A slide-in battery cartridge for indoor use needs its open tray closed from above, 4,000 times a year. Sizes in mm: x from the centreline, y back from the front wall's face, z up from the underside.
- Tray walls: faces at y 0 and 325.5, up to z 67.7 in front and 65.5 behind, each tapped M3 at x 3, z 61.5.
- Tray sides: outside x ±105, top z 26, y 10 to 322.5, then turned in by 25°; close the gaps ahead.
- Share the M4 screws of the tray's ears (backs at y 1.2): x −108.5, z 30.5 and 45.5; x 108.5, z 7.
- Batteries, taped down, reach z 67.6 at most; fronts at y 19.8, central channel 17 wide. Back up the tape at their tops without pressing.
- Wiring in the channel reaches z 62 from y 117 to 225, elsewhere z 43.
- Bay: 212 × 72.
- Hold the front wall against a 106 N forward pull.

Skirts lapped over the tray's sides would make 212.4, too wide for the bay, so they stand on the sides, flush. The sheet is 1.2 mm galvanised steel, laser-cut and folded. Its underside lies at z 67.8, 0.2 above the largest battery.

Flanges 12 deep lap outside both end walls, and the front one keeps its wall from folding out. There is 0.6 of play at the rear. Countersinks for the two M3 screws leave a 0.4 land.

Six tabs, 37 wide, fold down 9 out of openings in the top. Two stand 0.6 ahead of the batteries, and four stand in the channel, clear of the wiring. Legs on the skirts close the front corners, and ears fold out of the skirts behind those of the tray. The ear holes start 0.1 from a bend, so they are drilled after folding. The skirts' rear ends turn in by 25° to lead into the bay.

The model, in FreeCAD:

```python
"""Lid."""

import math

import FreeCAD as App
import Part
from FreeCAD import Vector

T = 1.2
BEND_R = 1
BEND_OUT = BEND_R + T
CORNER_R = 3
HEIGHT = 69
DEPTH = 325.5  # takes two batteries that are each 1 over length
HALF_W = 105
NOSE_ANGLE, NOSE_L, NOSE_INSET = 25, 7, 4.5  # sides and skirts turn in round the rear corners, and lead into the bay
SIDE_H = 26
SIDE_START, SIDE_END = 10, DEPTH - 3
STOP_Y = 19.8  # the face toward the battery
LID_EAR_HOLE_D = 4.8
EAR_HOLE_X = 108.5
LID_EAR_TIP = 113
EAR_R = 2
EAR_MARGIN = 4
LEFT_EAR = (-1, (30.5, 45.5))
LOWER_EAR = (1, (7,))
LID_EARS = (LEFT_EAR, LOWER_EAR)
LID_HOLE = (3, 61.5)
FLANGE_HALF_W, FLANGE_BOTTOM = 100.5, 57
LID_PLAY = 0.6  # along the tray, at the rear flange and behind the ears; the rear screw draws its wall out to the flange
LID_END = DEPTH + LID_PLAY
SKIRT_BOTTOM = SIDE_H  # the skirts stand on the sides of the tray, flush with them
LEG_BOTTOM, LEG_END = 3, SIDE_START - LID_PLAY / 2
LID_EAR_Y = T + LID_PLAY
SKIRT_START = LID_EAR_Y + BEND_OUT
SINK_D, SINK_HOLE = 5.4, 3.8
OPENING_W, OPENING_R = 40, 2
TAB_DROP = 9
TAB_W = OPENING_W - 3  # a relief at each end of the bend
FRONT_TAB_XS, FRONT_TAB_ROOT, FRONT_OPENING = (-47, 56), STOP_Y - LID_PLAY - BEND_OUT, 15.2  # long enough to pass the die of the brake
MID_TAB_YS, MID_TAB_ROOT, MID_OPENING = (86, 245), 5.5, 17.5


def folded(low, high, bottom):
    """Section of the sheet across the top and down both sides, with the bend radius at each corner."""
    bend = HEIGHT - BEND_OUT
    left, right = low + BEND_OUT, high - BEND_OUT

    def line(x1, z1, x2, z2):
        return Part.makeLine(Vector(x1, 0, z1), Vector(x2, 0, z2))

    def arc(x, radius, *angles):
        points = [
            Vector(x + radius * math.cos(math.radians(a)), 0, bend + radius * math.sin(math.radians(a)))
            for a in angles
        ]
        return Part.Arc(*points).toShape()

    return Part.Face(Part.Wire([
        line(low, bottom, low, bend),
        arc(left, BEND_OUT, 180, 135, 90),
        line(left, HEIGHT, right, HEIGHT),
        arc(right, BEND_OUT, 90, 45, 0),
        line(high, bend, high, bottom),
        line(high, bottom, high - T, bottom),
        line(high - T, bottom, high - T, bend),
        arc(right, BEND_R, 0, 45, 90),
        line(right, HEIGHT - T, left, HEIGHT - T),
        arc(left, BEND_R, 90, 135, 180),
        line(low + T, bend, low + T, bottom),
        line(low + T, bottom, low, bottom),
    ]))


def corner_edges(sheet):
    """Straight edges through the thickness of the sheet."""
    return [e for e in sheet.Edges if abs(e.Length - T) < 1e-6]


def ear_edges(heights):
    return min(heights) - EAR_MARGIN, max(heights) + EAR_MARGIN


def ear_holes(ears):
    return [(side * EAR_HOLE_X, z) for side, heights in ears for z in heights]


def make_tab(width, leg, angle=90, corner=CORNER_R):
    """A tab folded up from a sheet that lies on z = 0; its bend starts at y = 0, and leg is its straight length."""
    turn = math.radians(angle)

    def at(radius, a, straight=0):
        return Vector(
            -width / 2,
            radius * math.sin(a) + straight * math.cos(a),
            BEND_OUT - radius * math.cos(a) + straight * math.sin(a),
        )

    section = Part.Wire([
        Part.Arc(at(BEND_OUT, 0), at(BEND_OUT, turn / 2), at(BEND_OUT, turn)).toShape(),
        Part.makeLine(at(BEND_OUT, turn), at(BEND_OUT, turn, leg)),
        Part.makeLine(at(BEND_OUT, turn, leg), at(BEND_R, turn, leg)),
        Part.makeLine(at(BEND_R, turn, leg), at(BEND_R, turn)),
        Part.Arc(at(BEND_R, turn), at(BEND_R, turn / 2), at(BEND_R, 0)).toShape(),
        Part.makeLine(at(BEND_R, 0), at(BEND_OUT, 0)),
    ])
    tab = Part.Face(section).extrude(Vector(width, 0, 0))
    return tab.makeFillet(corner, [e for e in corner_edges(tab) if e.CenterOfMass.y > T])


def make_opening(length):
    """Cutter for an opening in a sheet that lies on z = 0, from y = 0 on."""
    opening = Part.makeBox(OPENING_W, length, T, Vector(-OPENING_W / 2, 0, 0))
    return opening.makeFillet(OPENING_R, [e for e in corner_edges(opening) if e.CenterOfMass.y > T])


def make_root(origin, x_dir, normal):
    x_dir, normal = Vector(*x_dir), Vector(*normal)
    rotation = App.Rotation(x_dir, normal.cross(x_dir), normal, "ZXY")
    return App.Placement(Vector(*origin), rotation).toMatrix()


def lid_tabs():
    """Root of each tab on the top of the lid (y points into its opening, z down), and the opening's length."""
    front = [(make_root((x, FRONT_TAB_ROOT, HEIGHT), (-1, 0, 0), (0, 0, -1)), FRONT_OPENING) for x in FRONT_TAB_XS]
    middle = [
        (make_root((side * MID_TAB_ROOT, y, HEIGHT), (0, side, 0), (0, 0, -1)), MID_OPENING)
        for y in MID_TAB_YS
        for side in (-1, 1)
    ]
    return front + middle


# top and front flange; the rear flange
section = folded(-T, LID_END + T, FLANGE_BOTTOM).rotated(Vector(0, 0, 0), Vector(0, 0, 1), 90)
lid = section.translated(Vector(-FLANGE_HALF_W, 0, 0)).extrude(Vector(2 * FLANGE_HALF_W, 0, 0))
lid = lid.makeFillet(CORNER_R, corner_edges(lid))

for bottom, end in ((SKIRT_BOTTOM, SIDE_END), (LEG_BOTTOM, LEG_END)):
    section = folded(-HALF_W, HALF_W, bottom).translated(Vector(0, SKIRT_START, 0))
    lid = lid.fuse(section.extrude(Vector(0, end - SKIRT_START, 0)))

# the turned-in rear ends of both skirts
low, high = SKIRT_BOTTOM, HEIGHT - NOSE_INSET
nose = make_tab(high - low, NOSE_L, NOSE_ANGLE, EAR_R)
for side in (-1, 1):
    root = make_root((side * HALF_W, SIDE_END, (low + high) / 2), (0, 0, side), (-side, 0, 0))
    lid = lid.fuse(nose.transformed(root))

# ears, folded out behind those of the tray
for side, heights in LID_EARS:
    low, high = ear_edges(heights)
    ear = make_tab(high - low, LID_EAR_TIP - HALF_W - BEND_R, corner=EAR_R)
    root = make_root((side * (HALF_W - T), SKIRT_START, (low + high) / 2), (0, 0, side), (side, 0, 0))
    lid = lid.fuse(ear.transformed(root))
for x, z in ear_holes(LID_EARS):
    lid = lid.cut(Part.makeCylinder(LID_EAR_HOLE_D / 2, T, Vector(x, LID_EAR_Y, z), Vector(0, 1, 0)))

# openings, and the tabs folded down out of them
tab = make_tab(TAB_W, TAB_DROP - BEND_OUT)
for root, length in lid_tabs():
    lid = lid.cut(make_opening(length).transformed(root)).fuse(tab.transformed(root))

# countersinks for the lid screws
x, z = LID_HOLE
for y, inward in ((-T, Vector(0, 1, 0)), (LID_END + T, Vector(0, -1, 0))):
    seat = Vector(x, y, z)
    lid = lid.cut(Part.makeCylinder(SINK_HOLE / 2, T, seat, inward))
    lid = lid.cut(Part.makeCone(SINK_D / 2, 0, SINK_D / 2, seat, inward))

result = lid.removeSplitter()
Part.show(result)
```
